Two of these hold the carrying handle on a surveying instrument. The handle comes off in the field, without tools.
- The handle's foot is 12.5 mm thick, with a 5.5 mm hole.
- The aluminium frame below has an M5 thread, 9 mm deep.
- Above the foot is a window in the handle's leg: 29 wide at the foot's face, narrowing to 12 at 44.5 above it. The screw must lift out of its hole within this window and leave sideways.
- Pull: 340 N when the instrument is jolted in the hand, shared by two, so 170 N each.
- Rain and dirt, -20 to +50 °C.
- 1,200 a year.

Fingers have to tighten it, so the head is 13 across and 11.5 high with a straight knurl. About 0.5 N m by hand gives 0.5 / (0.2 x 0.005) = 500 N of clamping force, well over the 170 N pull.

The shank is 20 long. It passes the 12.5 mm foot and enters the frame by 7.5, of which 0.5 is chamfer. A 3.9 mm neck behind the thread lets the threading tool run out. It is the weakest section: 500 N on 11.9 mm² is 42 MPa.

The whole screw is 31.5 long. Lifted clear of its hole, its head's top stands 31.5 above the foot's face, where the window is still about 17 wide, so it comes out sideways.

Turned and knurled from stainless 303 bar, it doesn't rust, but its thread needs grease so that it doesn't seize in the aluminium. It is blackened.

The part in CadQuery (millimetres):

```python
"""Handle screw."""

import cadquery as cq

WINDOW_H = (12.5, 57)


def straight_knurl(body, d, low, high, count, depth=0.3):
    groove = (
        cq.Workplane("XY", origin=(0, 0, low))
        .polyline([(-depth, 0), (depth / 2, -1.5 * depth), (depth / 2, 1.5 * depth)])
        .close()
        .extrude(high - low)
        .val()
    )
    grooves = (
        cq.Workplane("XY")
        .polarArray(d / 2, 0, 360, count)
        .eachpoint(lambda loc: groove.moved(loc))
    )
    return body.cut(grooves)


screw = (
    cq.Workplane("XZ")
    .polyline(
        [
            (0, -WINDOW_H[0] - 7.5),
            (5 / 2 - 0.5, -WINDOW_H[0] - 7.5),
            (5 / 2, -WINDOW_H[0] - 7.5 + 0.5),
            (5 / 2, -WINDOW_H[0] + 1),
            (3.9 / 2, -WINDOW_H[0] + 1),
            (3.9 / 2, -WINDOW_H[0] + 3),
            (5 / 2, -WINDOW_H[0] + 3),
            (5 / 2, 0),
            (13 / 2 - 0.4, 0),
            (13 / 2, 0.4),
            (13 / 2, 11.5 - 1),
            (13 / 2 - 1, 11.5),
            (0, 11.5),
        ]
    )
    .close()
    .revolve(360, (0, 0, 0), (0, 1, 0))
)

result = straight_knurl(screw, 13, 0, 11.5, 36)
```
